Plate that holds a wet cloth under the back of a round robot. Datum: the robot's middle on the floor; y to the back, z up.

- Above it: a flat floor, z 20 to 22, from y = 74 to the rim at radius 161.5. It has 4.2 mm holes at (±70, 130), and slots 6.6 wide from radius 151.6 to 155.5, 38° behind the x axis on each side. Under its back edge hangs a rib, radius 157 to 159, down to z = 14, between x = −81 and 81. Ahead of y = 74 the robot's tub hangs to z = 10; its sides slope out from radius 140 there to 158 at z = 20. On top of the floor, at the left, stands a rail for the dust bin, x 116.8 to 119, back to y = 100, with a 1 mm fillet at its foot; it covers a corner of the left slot.
- Cloth: 5 mm thick, to be squeezed to 4. Its front edge carries a 3 mm bead, 256 long; behind that it clings to three hook tapes, 70 × 20 × 1.
- Water drips at up to 30 ml/min from a hose end at (58, 85), z = 16, and must reach the cloth evenly across its width.
- A 6 × 3 magnet near (−29, 88), top at z = 19, tells the robot that the mop is on.
- Comes off by hand, without tools.
- Wet use; 60,000 a year.

The plate is ABS, 2 mm thick, with its underside at z = 4, which squeezes the cloth by 1 mm. Curved walls at its sides bring it up to the robot's floor. Two 3.9 mm pegs locate it.

Each catch is a piece of such a wall: an arm 30 mm long and 1.75 thick, cut free of the plate, with a hook for the slot and a ribbed thumb pad. It needs no separate spring.

The left hook is only 2.9 mm wide, the front half of the right one's 5.8. At full width it couldn't let go. A hook must move 0.8 mm inward, which brings its back inner corner 0.63 mm toward the bin's rail; the rail would be only 0.48 mm away, and the fillet at its foot would already touch the hook. The half hook's corner stands 1.27 mm from the fillet. The 0.63 mm, and some 0.2 more because the bending arm turns the hook, leave 0.4 mm free. Half the width is enough, as the hook only carries the mop's weight when the robot is lifted.

Water falls into a cup, runs to the middle and forks twice, so the ways to the four 1.2 mm weep holes are equally long from there. The holes are 64 mm apart.

The cloth's bead slides into a channel made of lips below and bridges above that take turns. The mould can therefore open straight, without a slide. Recesses 0.8 deep take the tapes, and leave 0.2 mm of them standing out to grip. The magnet sits in a post.

The model, in CadQuery:

```python
"""Mop carrier."""

import math
import cadquery as cq

DRAFT = 0.6
LEAN = math.tan(math.radians(DRAFT))
WALL = 2
SIDES = (1, -1)                                    # the robot's left, its right
LEAD_IN = 0.3
SILL = 22
PUMP = (62, 55)
PUMP_PORTS = 8
DRIP_X = PUMP[0] - PUMP_PORTS / 2
MOP_FRONT, MOP_X, MOP_Z, MOP_R, MOP_BLOCK_END = 76, 128, 4, 160, 57.5       # the side blocks end square, at this angle
MOP_CATCH_ANGLE, MOP_CATCH_SPAN, MOP_PEGS = 38, (-13, 17), ((70, 130), (-70, 130))      # a catch's arm, from its free end to its root
MOP_NOSE = 66
BEAD, BEAD_D, BEAD_PITCH = (79.5, 7), 3, 36                       # the binding's bead slides into a channel
RUNNEL_Y, WEEP_PITCH = (88.5, 95, 98.2), 64
HOOK_TAPES, TAPE_SIZE, TAPE_RECESS = ((-62, 112), (62, 112), (0, 142)), (70, 20), 0.8
MAGNET = (6, 3)
MAGNET_SEAT = MAGNET[0] + 0.15                                    # with room for glue
MOP_MAGNET = (-29.3, 87.9, 16)


def polar(r, angle):
    return r * math.cos(math.radians(angle)), r * math.sin(math.radians(angle))


def spun(shape, angle):
    return shape.rotate((0, 0, 0), (0, 0, 1), angle)


def oblongs(places, w, h, start, end, draft=DRAFT):
    """Blocks centred on places, from start to end, narrowing by the draft."""
    return cq.Workplane("XY", origin=(0, 0, start)).pushPoints(places).rect(w, h).extrude(end - start, taper=draft)


def slab(x0, x1, y0, y1, start, end, draft=DRAFT):
    return (
        cq.Workplane("XY", origin=((x0 + x1) / 2, (y0 + y1) / 2, start))
        .rect(x1 - x0, y1 - y0)
        .extrude(end - start, taper=draft)
    )


def cone(r, start, end, draft=DRAFT, x=0, y=0):
    """A round block, r in radius at its start, narrowing by the draft."""
    height = abs(end - start)
    way = cq.Vector(0, 0, math.copysign(1, end - start))
    r_end = r - height * math.tan(math.radians(draft))
    return cq.Workplane(obj=cq.Solid.makeCone(r, r_end, height, cq.Vector(x, y, start), way))


def catch_block(side, r0, r1, t0, t1, start, end, draft=DRAFT):
    """A block at one of the mop's side catches: r0 to r1 outward, t0 to t1 along the rim toward the back."""
    block = slab(r0, r1, *sorted((side * t0, side * t1)), start, end, draft)
    return spun(block, 90 - side * (90 - MOP_CATCH_ANGLE))


def mop_body(inset, start, end):
    return cone(MOP_R - inset, start, end).intersect(slab(-170, 170, MOP_FRONT + inset, 170 + MOP_FRONT, start, end))


def runnels(margin, start, end):
    """The water's ways: from the cup under the drip hose to the middle, then forked twice, so that the four weep holes are equally far."""
    (feed, first, second), half = RUNNEL_Y, WEEP_PITCH / 2
    ways = [(0, DRIP_X, feed, feed), (0, 0, feed, first), (-WEEP_PITCH, WEEP_PITCH, first, first), (DRIP_X - 4, DRIP_X + 4, feed - 4.5, feed + 3.3)]
    ways += [way for x in (-WEEP_PITCH, WEEP_PITCH) for way in ((x, x, first, second), (x - half, x + half, second, second))]
    net = cq.Workplane("XY")
    for x0, x1, y0, y1 in ways:
        net = net.add(slab(x0 - 1 - margin, x1 + 1 + margin, y0 - 1 - margin, y1 + 1 + margin, start, end, 0))
    return net.combine()


plate, top, (tip, root), (bead_y, bead_z) = MOP_Z + WALL, SILL - WALL - 0.1, MOP_CATCH_SPAN, BEAD
arm_top, (magnet_x, magnet_y, magnet_z) = top - 1.4, MOP_MAGNET
hook = [(153.8, arm_top), (156.3, arm_top), (156.3, SILL + 0.5), (154.9, SILL + 2.4), (153.9, SILL + 2.4)]

part = mop_body(0, MOP_Z, plate + 2).cut(mop_body(1.9, plate + 2, plate))

# Side blocks with pointed noses
block = (
    cq.Workplane("XY", origin=(0, 0, plate + 2))
    .polyline([(82, MOP_NOSE), (170, MOP_NOSE), polar(200, MOP_BLOCK_END), polar(150, MOP_BLOCK_END)])
    .close()
    .extrude(top - plate - 2, taper=DRAFT)
)
wall = cone(MOP_R - 0.1, plate + 2, top).cut(cone(MOP_R - 1.85, plate + 2, top, -DRAFT))
block = wall.intersect(block)
part = part.union(block).union(block.mirror("YZ"))
for corners in (
    [(MOP_FRONT, plate + 2), (MOP_NOSE, 15), (MOP_NOSE, plate + 2)],
    [(MOP_NOSE, 15.8), (MOP_FRONT + 1, arm_top), (MOP_FRONT + 1, top), (MOP_NOSE, top)],
):
    part = part.cut(cq.Workplane("YZ").polyline(corners).close().extrude(170, both=True))

# Catches: a stretch of the wall, cut free of the plate, with a ribbed thumb pad and a hook on two webs; 9 N lets it go
for side in SIDES:
    turn = 90 - side * (90 - MOP_CATCH_ANGLE)
    part = part.cut(catch_block(side, 151, 165, tip - 1.9, tip + 0.3, top, MOP_Z))
    part = part.cut(catch_block(side, 151.5, 165, tip, root, plate + 2, MOP_Z).intersect(cone(MOP_R - 1.9, plate + 2, MOP_Z)))
    part = part.cut(catch_block(side, 151.5, 165, tip, root, arm_top, top, 0))
    for t in range(-12, 13, 3):
        part = part.union(spun(slab(MOP_R - 1, MOP_R + 0.4, -0.6, 0.6, MOP_Z, arm_top), turn + math.degrees(t / MOP_R)))
    part = part.union(catch_block(side, 153.6, 158.8, -4.6, 4.6, MOP_Z, arm_top))
    back = 0 if side > 0 else 2.9       # the left hook has no back half, which would meet the bin's rail
    claw = cq.Workplane("XZ").polyline(hook).close().extrude(3, both=True)
    part = part.union(spun(claw.intersect(slab(150, 160, -2.9, back, arm_top, SILL + 3)), turn))
    part = part.cut(catch_block(side, 155.2, 158, -3.2, 3.2, MOP_Z, SILL + 0.05))

# Pegs into the chassis, runnels that lead the water to weep holes on the cloth, and the magnet's post
for x, y in MOP_PEGS:
    part = part.union(cone(3.9 / 2 + LEAN * (SILL - 0.2 - plate), plate, SILL - 0.2, DRAFT, x, y))
part = part.union(oblongs(MOP_PEGS, 8, 1.4, plate, top))
part = part.union(runnels(1.2, plate, plate + 2.9))
part = part.union(
    slab(-170, 170, MOP_FRONT + 0.1, bead_y + 3.5, plate, plate + 2.9, 0)
    .intersect(cq.Workplane("XY").circle(MOP_R - 0.5).extrude(SILL))
)
part = part.cut(runnels(0, plate + 2.9, plate))
part = part.cut(
    cq.Workplane("XY", origin=(0, 0, MOP_Z))
    .pushPoints([(k * WEEP_PITCH, RUNNEL_Y[2]) for k in (-1.5, -0.5, 0.5, 1.5)])
    .circle(1.2 / 2)
    .extrude(plate - MOP_Z)
)
post_top = magnet_z + MAGNET[1]
part = part.union(
    cq.Workplane("XY", origin=(magnet_x, magnet_y, plate))
    .placeSketch(cq.Sketch().rect(8.8, 10.2).vertices().fillet(3))
    .extrude(post_top - plate, taper=DRAFT)
)
part = part.cut(cq.Workplane("XY", origin=MOP_MAGNET).circle(MAGNET_SEAT / 2).extrude(MAGNET[1]))
part = part.cut(cone(MAGNET_SEAT / 2 + LEAD_IN, post_top, post_top - LEAD_IN - 0.1, 45, magnet_x, magnet_y))
part = part.cut(cone((MAGNET[0] - 1) / 2, magnet_z, plate, DRAFT, magnet_x, magnet_y))
part = part.cut(
    oblongs(HOOK_TAPES, TAPE_SIZE[0] + 0.6, TAPE_SIZE[1] + 0.6, MOP_Z, MOP_Z + TAPE_RECESS, 0)
    .edges("|Z")
    .fillet(2)
)

# The bead's channel: lips below and bridges above take turns, so that it needs no slide
roof = bead_z + BEAD_D / 2
bridges = [(k * BEAD_PITCH, bead_y) for k in range(-3, 4)]
gaps = [((k + 0.5) * BEAD_PITCH, bead_y) for k in range(-3, 3)]
last, channel_end = 3 * BEAD_PITCH + 4, MOP_X + 4
ends = [(s * (last + channel_end) / 2, bead_y) for s in SIDES]
part = part.union(oblongs(bridges, 7.8, 6.6, plate + 2.9, roof + 1.6))
part = part.cut(oblongs(gaps, BEAD_PITCH - 8, BEAD_D + 0.1, plate + 2.9, bead_z - BEAD_D / 2))
part = part.cut(oblongs(ends, channel_end - last, BEAD_D + 0.1, plate + 2.9, bead_z - BEAD_D / 2))
part = part.cut(oblongs(bridges, 9, BEAD_D + 0.4, MOP_Z, roof))
part = part.cut(oblongs([(s * (MOP_X + 14), bead_y) for s in SIDES], 21, BEAD_D + 0.4, MOP_Z, roof))
part = part.cut(oblongs([(0, bead_y)], 2 * MOP_R, 1.2, MOP_Z, bead_z, 0))

result = part
```
